- The case holds a wheel's gear train and is also the arm on which that wheel swings, 0 to 20° down.
- Datum: wheel axis at the motor's face; x along the arm, z outward, y up; mm.
- Motor at x = 52.1: 24.4 across, 6.3 spigot, two M3 holes 17 apart. The arm pivots about the motor's axis in a saddle 29.4 across, just behind its face.
- Gear pins, 2 mm, at x = 40.6, 29.1 and 17.6; their gears start at z = 2.5, 6 and 9.5 in that order and are 17.7 across. The output gear is 26.7 across and starts at z = 13. Its stub runs in a bush 8 across and 4 long.
- Cover: meets at z = 17; screws at x = 14 and 41, y = ±12.5.
- Spring: pulls 12 N toward the wheel at y = 26 over the pivot.
- Switch leaf at y = 26, z = 11: trips at x = 41.
- Wheel: 10 N, 0.25 N m. Greased gears. 100,000 a year.

Making the case the arm saves a separate bracket, so one ABS moulding has to hold gear centres and pivot together.

It is a cup with round ends of radius 17.5 and 2 mm walls, which leaves about 2 mm round the output gear. Stepped bosses inside set each gear's height, with 0.2 mm of end play. Their holes are 0.03 mm tight on the pins, and a taller boss takes the bush. All of this draws in one direction from the open rim.

A collar 29 across surrounds the motor and turns in the saddle. The motor therefore sits on the pivot and hardly moves when the wheel drops.

The ear on top is 3 mm thick and widens toward its root. There the spring's 12 N act on 8.5 mm: 102 N mm on about 27 mm³, under 4 MPa. A 2 mm flag along the ear's front edge reaches in behind the switch. It trips the leaf at about 18°, just before the end of travel.

The model, in CadQuery:

```python
"""Left gear case."""

import math
import cadquery as cq

SIDES = (1, -1)
DRAFT = 1
DEEP_DRAFT = 0.6
BORE_DRAFT = 0.55
WALL, LEAD_IN = 2, 0.3
COVE, ROOT = WALL / 2, WALL / 4  # inside radii between walls, and at the roots of ribs and bosses
PILOT = 2.4
CLEAR = 3.3
FINE = 0.5
COARSE = 0.8
PINION = 12
WHEEL = 34
WHEEL_OUT = 32
LEVEL = 3.5
FIRST_LEVEL = 2.5
END_PLAY = 0.2
STAGE = FINE * (PINION + WHEEL) / 2
WHEEL_PINS = [COARSE * (PINION + WHEEL_OUT) / 2 + k * STAGE for k in (2, 1, 0)]  # from the output shaft, first gear first
ARM = WHEEL_PINS[0] + STAGE
PIN_D = 2
PIN_SEAT = 0.1
MOTOR_HOLES = 17
STUB_D = 6
BUSH_WALL = 1
BUSH_L = 4
CASE_R = 17.5
CASE_SPLIT = 17
CASE_SCREWS = [(u, s * 12.5) for u in (14, 41) for s in SIDES]
COLLAR_D = 29
EAR_H = 26
EAR_HALF = 2.6
EAR_T = 3
FLAG_H = 29


def lean(height, degrees):
    return height * math.tan(math.radians(degrees))


def case_form(span, r, floor, edge_r):
    """A pill-shaped block, r at the case split and narrowing toward its rounded floor."""
    low = r - lean(CASE_SPLIT - floor, DRAFT)
    return (
        cq.Workplane("XY", origin=(span / 2, 0, floor))
        .slot2D(span + 2 * low, 2 * low)
        .workplane(offset=CASE_SPLIT - floor)
        .slot2D(span + 2 * r, 2 * r)
        .loft(ruled=True)
        .faces("<Z")
        .edges()
        .fillet(edge_r)
    )


def posts(places, d, z0, z1, draft=DRAFT):
    """Round posts, d across at z0 and narrowing toward z1."""
    height = abs(z1 - z0)
    foot, way = cq.Vector(0, 0, z0), cq.Vector(0, 0, z1 - z0)
    if draft:
        post = cq.Solid.makeCone(d / 2, d / 2 - lean(height, draft), height, foot, way)
    else:
        post = cq.Solid.makeCylinder(d / 2, height, foot, way)
    return cq.Workplane("XY").pushPoints(places).eachpoint(lambda loc: post.moved(loc), True)


def bores(body, places, d, mouth, floor, draft=0, lead=LEAD_IN):
    """Holes with a lead-in chamfer at the mouth."""
    chamfer_end = mouth + math.copysign(1.2 * lead, floor - mouth)
    return body.cut(posts(places, d, mouth, floor, draft)).cut(posts(places, d + 2 * lead, mouth, chamfer_end, 45))


CENTRE = [(0, 0)]


def level(k):
    """Where the wheel of a gear train's k-th stage starts, from the motor's face."""
    return FIRST_LEVEL + k * LEVEL


def bush_seat(body, shaft, mouth, end):
    """A lead-in, the press seat and its shoulder, and room for the shaft beyond."""
    way, d = math.copysign(1, end - mouth), shaft + 2 * BUSH_WALL
    return (
        body.cut(posts(CENTRE, d + 0.4, mouth, mouth + way * 1.2, 12))
        .cut(posts(CENTRE, d - 0.06, mouth, mouth + way * BUSH_L, 0))
        .cut(posts(CENTRE, shaft + 0.8, mouth, end, DRAFT))
    )


def boss(body, u, d, top):
    """A post on the case floor, with a rounded root."""
    return (
        body.union(posts([(u, 0)], d, top, WALL, -DRAFT))
        .edges(cq.selectors.NearestToPointSelector((u, 0, WALL)))
        .fillet(ROOT)
    )


def gear_cup(body, span, r, pins):
    """The half of a gear case that carries the motor, the gear pins and the output shaft's inner bearing."""
    body = body.union(case_form(span, r, 0, 1.2)).cut(case_form(span, r - WALL, WALL, COVE))
    for k, u in enumerate(pins):
        top = level(k) - END_PLAY
        if k:  # the motor's face closes the first pin's hole
            body = boss(body, u, 4.2, top).union(posts([(u, 0)], 4.6, 0, -0.7))
        else:
            body = body.union(posts([(u, 0)], 4.2, top, WALL, -DRAFT))
        body = bores(body, [(u, 0)], PIN_D - 0.03, top, PIN_SEAT if k else 0)
    top = level(len(pins)) - END_PLAY
    body = boss(body, 0, STUB_D + 5.2, top)
    body = bush_seat(body, STUB_D, top, WALL)
    body = body.cut(posts([(span, 0)], 6.5, 0, WALL, 0))
    return body.cut(posts([(span, s * MOTOR_HOLES / 2) for s in SIDES], CLEAR, 0, WALL, 0))


side = 1

# Spring ear, and the flag that trips the lift switch
ear = (
    cq.Workplane("XY", origin=(0, 0, CASE_SPLIT - EAR_T))
    .polyline([
        (ARM - EAR_HALF, side * 15),
        (ARM + 5, side * 15),
        (ARM + EAR_HALF + 0.6, side * (FLAG_H + 1.6)),
        (ARM - EAR_HALF, side * (FLAG_H + 1.6)),
    ])
    .close()
    .extrude(EAR_T)
    .edges("|Z")
    .fillet(1.5)
)
flag_rise = CASE_SPLIT - EAR_T - 5
flag_lean = lean(flag_rise, DRAFT)
flag = (
    cq.Workplane("XY", origin=(ARM - EAR_HALF + 1, side * (FLAG_H + 16) / 2, 5))
    .rect(2 - 2 * flag_lean, FLAG_H - 16 - 2 * flag_lean)
    .workplane(offset=flag_rise)
    .rect(2, FLAG_H - 16)
    .loft(ruled=True)
)
case = ear.union(flag).cut(posts([(ARM, side * EAR_H)], 2.2, CASE_SPLIT, CASE_SPLIT - EAR_T, 0))
case = gear_cup(case, ARM, CASE_R, WHEEL_PINS)

# Screw columns, their backs buried in the case wall
column_r = 2.7
foot_r = column_r + lean(CASE_SPLIT - WALL, DEEP_DRAFT)
back = CASE_R - 1 - 12.5
column = (
    cq.Workplane("XY", origin=(0, 0, WALL))
    .moveTo(-foot_r, back)
    .lineTo(-foot_r, 0)
    .threePointArc((0, -foot_r), (foot_r, 0))
    .lineTo(foot_r, back)
    .close()
    .workplane(offset=CASE_SPLIT - WALL)
    .moveTo(-column_r, back)
    .lineTo(-column_r, 0)
    .threePointArc((0, -column_r), (column_r, 0))
    .lineTo(column_r, back)
    .close()
    .loft(ruled=True)
)
for u, v in CASE_SCREWS:
    turned = column if v > 0 else column.rotate((0, 0, 0), (0, 0, 1), 180)
    case = case.union(turned.translate((u, v, 0)))


def column_root(edge):
    """Whether the edge joins a screw column to the floor or the wall."""
    c = edge.Center()
    near = any(abs(c.x - u) < 3.5 and abs(c.y - v) < 4 for u, v in CASE_SCREWS)
    return near and (c.z < WALL + COVE or abs(c.y) > 15)


case = case.edges().filter(column_root).fillet(ROOT)
case = bores(case, CASE_SCREWS, PILOT, CASE_SPLIT, WALL, BORE_DRAFT)

# The collar round the motor is the arm's inner pivot
case = (
    case.union(posts([(ARM, 0)], COLLAR_D + 2.5, 0, -0.7))
    .union(posts([(ARM, 0)], COLLAR_D, -0.7, -3.6, 0))
    .cut(posts([(ARM, 0)], COLLAR_D - 4, -3.6, 0, DRAFT))
)

result = case
```
